In a robot's forearm this deck carries the screw nut that lifts the shaft, with up to 600 N either way. From the shaft's axis, x pointing forward, it stands on five posts with M4 threads at (-97, ±41), (-27, ±39) and (42, 0), located by two 4 mm dowels at (-37, ±40). The nut drops in from above: a flange 64 mm across and 6 mm thick, six M4 screws on a 56 mm circle, and a 39.5 mm body. It must centre itself on the shaft before it is tightened. A bearing housing, 34 mm across, passes through at x = -76.8 and slides 3 mm along x; its M4 screws are 30 mm to each side. A light prop needs an M3 thread at (-104, 25). The deck comes down past the roll motor's plugs, which reach forward to x = -107.6 and 8 mm to each side of the middle, and between two posts for the arm's cover, 11.4 mm thick, at (-113, ±49). Build 400 a year, for indoor use.

The deck is a flat plate, 8 mm thick and about 164 by 94 mm, milled from 6061 aluminium. A casting would need the same machining for one flat piece. The thickness gives M4 threads a full hold without inserts.

The three posts round the nut carry the lift. By levers, the front one takes 600 × 27 / 69 = 235 N. Beside the nut's hole and its threads, a section of about 25 by 7 mm is left, which sees 235 × 42 / 204 = 48 MPa at most.

The nut's seat is 1 mm deep and 64.6 mm wide, so the flange has 0.3 mm of room all round while the shaft centres it. One dowel has a round hole. The other has a slot that points at the first, so a small error in their distance doesn't jam the deck. The housing's opening is 34.4 mm wide and lengthened by 3 mm along x for its slide.

CAD program (CadQuery, mm):

```python
"""Nut deck. Carries the screw nut and the intermediate shaft, and is notched to pass the roll motor's plugs; its origin is on the shaft's axis."""

import math
import cadquery as cq

OUTER_L = 275
CLEAR = {3: 3.4, 4: 4.5, 5: 5.5, 6: 6.6, 8: 9}


def circle_of(count, pcd, start=0):
    """Places on a bolt circle."""
    return [(pcd / 2 * math.cos(math.radians(start + 360 * k / count)), pcd / 2 * math.sin(math.radians(start + 360 * k / count))) for k in range(count)]


def both(*places):
    """Places on both sides of a link's middle plane."""
    return [(x, side * y) for side in (1, -1) for x, y in places]


FIT = 0.04
NUT_FLANGE_D = 64
NUT_SCREWS = circle_of(6, 56, 30)
ROLL_BELT = {"pitch": 5, "length": 300, "small": 14, "large": 42}


def centres(pitch, length, small, large):
    """Distance of the two shafts on which the belt is taut."""
    free, step = length - (small + large) * pitch / 2, (large - small) * pitch / math.pi
    return (free + math.sqrt(free**2 - 2 * step**2)) / 4


IDLER_X = OUTER_L - centres(**ROLL_BELT)
SLOT_L = 3
DECK_T = 8
DECK_SEAT = 1
DECK_HOLE = 42
DECK_SEAT_D = NUT_FLANGE_D + 0.6  # the screw nut is centred on the shaft before its screws are tightened
DECK = [(168, 12), (160, 20), (160, 33), (170, 47), (254, 46), (296, 29), (324, 7)]
DECK_SCREWS, DECK_DOWELS = [*both((178, 41), (248, 39)), (317, 0)], both((238, 40))
DECK_DOWEL_D, DOWEL_SLOT_L = 4, 1  # the second dowel stands in a slot that points at the first, so their pitch is free
HOUSING_D = 34
HOUSING_SLOTS = both((0, 30))
PROP_X = 158
PROP_Y = 25
PROP_SCREW = 13


def from_nose(places):
    return [(x - OUTER_L, y) for x, y in places]


def deck_plan():
    return cq.Workplane("XY").polyline(from_nose([*DECK, *[(x, -y) for x, y in DECK[::-1]]])).close()


DECK_IDLER = from_nose([(IDLER_X, 0)])[0]
DECK_IDLER_SCREWS = [(DECK_IDLER[0] + x, y) for x, y in HOUSING_SLOTS]
DECK_PROP = from_nose([(PROP_X + PROP_SCREW, PROP_Y)])
DOWEL_SLOT_D = DECK_DOWEL_D + FIT
IDLER_SLOT_D = HOUSING_D + 0.4

deck = (
    deck_plan()
    .extrude(DECK_T)
    .edges("|Z")
    .fillet(7)
    .faces(">Z")
    .workplane(origin=(0, 0, DECK_T))
    .cboreHole(DECK_HOLE, DECK_SEAT_D, DECK_SEAT)
    .pushPoints([*NUT_SCREWS, *DECK_IDLER_SCREWS])
    .hole(4)
    .pushPoints(from_nose(DECK_DOWELS[:1]))
    .hole(DECK_DOWEL_D)
    .pushPoints(from_nose(DECK_DOWELS[1:]))
    .slot2D(DOWEL_SLOT_L + DOWEL_SLOT_D, DOWEL_SLOT_D, 90)
    .cutBlind(-DECK_T)
    .pushPoints(from_nose(DECK_SCREWS))
    .hole(CLEAR[4])
    .pushPoints(DECK_PROP)
    .hole(3)
    # the slot lets the belt be tensioned
    .pushPoints([DECK_IDLER])
    .slot2D(SLOT_L + IDLER_SLOT_D, IDLER_SLOT_D)
    .cutBlind(-DECK_T)
)

result = deck
```
